- Touch sensor for the left half of a robot's front. Its mirror image serves the right half. It is part of a circuit: closed at rest, open when touched.
- Datum: axis of a 6 mm metal post on a circuit board; x positive toward the robot's centre line, which is at x = 15, y aft, z up from the board.
- Post 8 mm high, under a 9 mm washer. Solder hole 1 mm at (9, −4), through a board 1.6 mm thick that lies 3 mm over a metal plate. Contact pin 1.3 mm across at (5.05, −7), 11.4 mm high.
- The nose is 14 mm ahead of the post; the body's side is at x = −112.
- It must feel a flat wall and a 25 mm chair leg at up to 0.32 m/s, and spring back after being pushed to the nose.
- Contact force at rest: at least 0.5 N.
- Room: 100 mm ahead, 140 mm outward.
- Children's faces and hands come near it. 300 a year.

Pivot, spring, lever and contact can all be one piece of wire: a torsion spring in 0.8 mm spring steel, tinned so that it solders and makes contact.

The coil has a 4 mm mean radius, which leaves 0.6 mm round the post, and 5.72 turns. That gives about 29 N·mm per radian. Set 12° past its free position, it presses 6 N·mm/7 mm, a little over 0.8 N, on the pin. With the leg on top it is 7.5 mm high and fits under the washer.

The program draws the feeler free, not yet set on its pin. Wound to the shape that it has on the pin, it would press with 0 N, and miss the 0.5 N. So the free coil has 12° less wind, 5.72 turns instead of 5.75, and the long leg is turned 12° toward the centre line. While the peg is soldered, the coil is held central to the post's hole, and the leg against the outer side of the pin.

The short leg bends down into a 2.6 mm peg for the solder hole. The long leg runs past the pin, then sweeps outward. Set on the pin, it reaches 125 mm outward from the post and 88 mm ahead of it; free, 107 mm and 109 mm. A push from the front swings it off the pin. It slants forward all the way to its last bend; swept back, it could be wedged onto the pin by friction.

The end turns through 300° into a small eye that can't prick.

The part in CadQuery (millimetres):

```python
"""Left feeler, drawn as the free spring. Fitted on its pin it has 12 degrees more wind."""

import math

import cadquery as cq

FEELER_D = 0.8
COIL_R, COIL_TURNS, COIL_PITCH = 4, 5.75, 0.9  # turns when set on the pin; wound 90 degrees further it bears 1100 MPa
COIL_PRELOAD = 12  # degrees that the free spring has less: 0.8 N on the pin
FEELER_BEND_R, FEELER_TAIL, FEELER_PEG = 2, 9, 2.6  # the short leg ends in a peg that is soldered into the board
FEELER_PATH = [(32, 25, 6), (10, 40, 40), (30, 15, 80), (35, 50, 20)]  # straight, then a bend: angle, radius. This feeler and its mirror image start 22 apart, too close for a chair leg to pass between
FEELER_TIP, FEELER_EYE = 8, 300  # straight, then degrees of wrap
PEG_FOOT = (-FEELER_TAIL, -COIL_R, -FEELER_PEG)
COIL_HEIGHT = (COIL_TURNS - COIL_PRELOAD / 360) * COIL_PITCH


def make_right_feeler():
    """The coil stands round the origin, on the board; the long leg leaves it toward -y, less the preload, sweeps out toward +x, and ends in an eye that can't prick."""
    short_leg = (
        cq.Workplane("XZ", origin=(0, -COIL_R, 0))
        .moveTo(-FEELER_TAIL, -FEELER_PEG)
        .lineTo(-FEELER_TAIL, 0)
        .tangentArcPoint((-FEELER_TAIL + FEELER_BEND_R, FEELER_BEND_R), relative=False)
        .lineTo(0, FEELER_BEND_R)
        .wire()
    )
    coil = cq.Wire.makeHelix(COIL_PITCH, COIL_HEIGHT, COIL_R).moved(
        cq.Location((0, 0, FEELER_BEND_R), (0, 0, 1), -90)
    )
    long_leg = (
        cq.Workplane("XY", origin=(0, 0, FEELER_BEND_R + COIL_HEIGHT))
        .transformed(rotate=(0, 0, -COIL_PRELOAD))
        .moveTo(-COIL_R, 0)
    )
    ahead = -90
    for straight, angle, radius in (*FEELER_PATH, (FEELER_TIP, FEELER_EYE, FEELER_BEND_R)):
        chord = 2 * radius * math.sin(math.radians(angle / 2))
        chord_angle = math.radians(ahead + angle / 2)
        long_leg = long_leg.polarLine(straight, ahead).tangentArcPoint(
            (chord * math.cos(chord_angle), chord * math.sin(chord_angle))
        )
        ahead += angle

    path = cq.Wire.assembleEdges(
        [*short_leg.val().Edges(), *coil.Edges(), *long_leg.wire().val().Edges()]
    )
    return (
        cq.Workplane("XY", origin=PEG_FOOT)
        .circle(FEELER_D / 2)
        .sweep(path, transition="transformed")
    )


result = make_right_feeler().mirror("YZ")
```
